Each contactor has two small terminals for its coil, so this clamp is needed 600,000 times a year. It must draw a copper wire of up to 2.5 mm² against the back of a brass tongue, 4 mm wide and 0.8 mm thick.

Zero is the middle of the tongue, on the screw's axis. An M3 × 10 screw with 0.5 mm pitch bears on the tongue's front and is tightened to 0.9 N m, about 0.9 / (0.2 × 0.003) = 1,500 N. A collar in the cover, 0.2 mm in front of the screw's head, keeps it from backing out. The wire enters behind the tongue through an opening 3 mm wide and 3.8 mm high.

The clamp slides in a plastic pocket of 6.8 × 5.8 mm, whose floor is 5.4 mm back. From 0.3 mm forward, a 3.6 mm slot extends it to 4.7 mm from the axis, opposite the wire. Undoing the screw must open the clamp, and no wire should miss it.

A closed steel cage round the tongue pulls the wire up as the screw turns, so the screw never cuts the strands. It opens 3.8 mm behind the tongue, as high as the wire's opening, and is 4.4 mm wide inside.

One layer of 1 mm strip would hold only two turns of thread. The ends therefore overlap, and a tab folds back over them through the pocket's slot. Three layers give 3 mm, or six turns, and the tab locks the seam.

The cage is 6.4 mm wide and 5.4 mm long, so the pocket keeps it from turning. Its two sides carry 1,500 / (2 × 5.4 × 1) = 139 MPa. A thin wire in the middle bends the floor far harder: 1,500 × 4.4 / 8 / 0.9 = 920 MPa if the sides held its ends rigidly, and 1,500 × 4.4 / 4 / 0.9 = 1,830 MPa if they let them turn freely. The sides are as thin as the floor, so the stress lies between. The stamped, zinc-plated cage is case hardened for this; the floor is to be tested.

Without a guard, a wire could pass behind a partly raised cage. Fully raised, the cage leaves 2.6 mm there, and a solid 2.5 mm² wire is 1.8 mm thick. A guard 2.4 mm wide therefore bends back from the floor on the wire's side, reaches 2.4 mm behind it and rises with it. That leaves 2.6 - 2.4 = 0.2 mm, or 0.7 mm at a slant across the groove asked for below. A solid 0.5 mm² wire is 0.8 mm thick, so it stops at the guard.

With the cage open, the guard ends 7.6 mm back, 2.2 mm past the pocket's floor. Two cuts are asked for, and without them the cage can't open fully. The pocket's designer is asked to carry the wire's opening, 3 mm wide, back through the floor, from 2.5 mm off the axis outward. The designer of the base round the pocket is asked for a groove 3.2 mm wide, from 2.5 to 4.3 mm off the axis and down to 7.8 mm back, open to the front. The guard then stays 6 mm from the screws of the 400 V poles, where surges of 6 kV need 5.5 mm.

Loose strands of a flexible wire, about 0.2 mm thick, can still slip past the guard. The terminals must therefore leave the factory open, and the leaflet must say: undo the screw fully before wiring, then tug the wire.

The model, in FreeCAD:

```python
"""Coil cage."""

import math

import FreeCAD as App
import Part
from FreeCAD import Vector

CAGE_W = 6.4
CAGE_T = 1
CAGE_R = 0.5
CAGE_LAP = 0.1
TAB_NECK = 3
TAB_LEAD = 0.2
TAB_W = 5.4
GUARD_W = 2.4
GUARD_R = 0.2
GUARD_L = 2.4  # behind the floor
COIL_CAGE = (3, 0.5, 5.4, 3.8, 0.8)


def rounded(corners):
    """Closed outline through (point, radius) pairs, square at each corner."""
    points = [p for p, _ in corners]
    edges, bends = [], []
    for i, (p, r) in enumerate(corners):
        before = (points[i - 1] - p).normalize()
        after = (points[(i + 1) % len(points)] - p).normalize()
        middle = p + (before + after) * (r * (1 - math.sqrt(0.5)))
        bends.append((p + before * r, middle, p + after * r, r))
    for i, (start, middle, end, r) in enumerate(bends):
        if r:
            edges.append(Part.Arc(start, middle, end).toShape())
        edges.append(Part.LineSegment(end, bends[(i + 1) % len(bends)][0]).toShape())
    return Part.Wire(edges)


d, _, length, room, tongue = COIL_CAGE
half, hem = CAGE_T / 2, CAGE_T / 2 + CAGE_LAP

# The middle of the strip, about the middle of the tongue; its two ends overlap.
side, back, lap = (CAGE_W - CAGE_T) / 2, -tongue / 2 - room - half, tongue / 2 + CAGE_LAP + half
outer = lap + CAGE_T + CAGE_LAP

bend_in, bend_out = CAGE_R, CAGE_R + CAGE_T
section = [
    # inside of the strip
    (side - 0.75, lap - half, 0),
    (-side + half, lap - half, bend_in),
    (-side + half, back + half, bend_in),
    (side - half, back + half, bend_in),
    (side - half, outer - half, bend_in),
    (-side, outer - half, 0),
    # outside of the strip
    (-side, outer + half, 0),
    (side + half, outer + half, bend_out),
    (side + half, back - half, bend_out),
    (-side - half, back - half, bend_out),
    (-side - half, lap + half, bend_out),
    (side - 0.75, lap + half, 0),
]
outline = rounded([(Vector(x, -length / 2, z), r) for x, z, r in section])
strip = Part.Face(outline).extrude(Vector(0, length, 0))

# a tab of the inner lap locks the outer one, and is the thread's third lap
def tab_point(y, z):
    return Vector(-TAB_NECK / 2, -length / 2 + y, outer + z)


reach = hem + CAGE_T
tab_outline = Part.Wire([
    Part.LineSegment(tab_point(0, reach), tab_point(-TAB_LEAD, reach)).toShape(),
    Part.Arc(tab_point(-TAB_LEAD, reach), tab_point(-TAB_LEAD - reach, 0), tab_point(-TAB_LEAD, -reach)).toShape(),
    Part.LineSegment(tab_point(-TAB_LEAD, -reach), tab_point(0, -reach)).toShape(),
    Part.LineSegment(tab_point(0, -reach), tab_point(0, -hem)).toShape(),
    Part.LineSegment(tab_point(0, -hem), tab_point(-TAB_LEAD, -hem)).toShape(),
    Part.Arc(tab_point(-TAB_LEAD, -hem), tab_point(-TAB_LEAD - hem, 0), tab_point(-TAB_LEAD, hem)).toShape(),
    Part.LineSegment(tab_point(-TAB_LEAD, hem), tab_point(0, hem)).toShape(),
    Part.LineSegment(tab_point(0, hem), tab_point(0, reach)).toShape(),
])
tab = Part.Face(tab_outline).extrude(Vector(TAB_NECK, 0, 0))
third_lap = Part.makeBox(TAB_W, length, CAGE_T, Vector(-TAB_W / 2, -length / 2, outer + hem))

# the guard rises with the floor, and shuts the way behind the cage
apron, behind = length / 2 + GUARD_R, back - half
guard_section = [
    (0, back + half, 0),
    (0, behind, 0),
    (apron, behind, GUARD_R),
    (apron, behind - GUARD_L, 0),
    (apron + CAGE_T, behind - GUARD_L, 0),
    (apron + CAGE_T, back + half, GUARD_R + CAGE_T),
]
guard_outline = rounded([(Vector(-GUARD_W / 2, y, z), r) for y, z, r in guard_section])
guard = Part.Face(guard_outline).extrude(Vector(GUARD_W, 0, 0))

hole = Part.makeCylinder(d / 2, 5)

result = strip.fuse([tab, third_lap, guard]).cut(hole).removeSplitter()
Part.show(result)
```
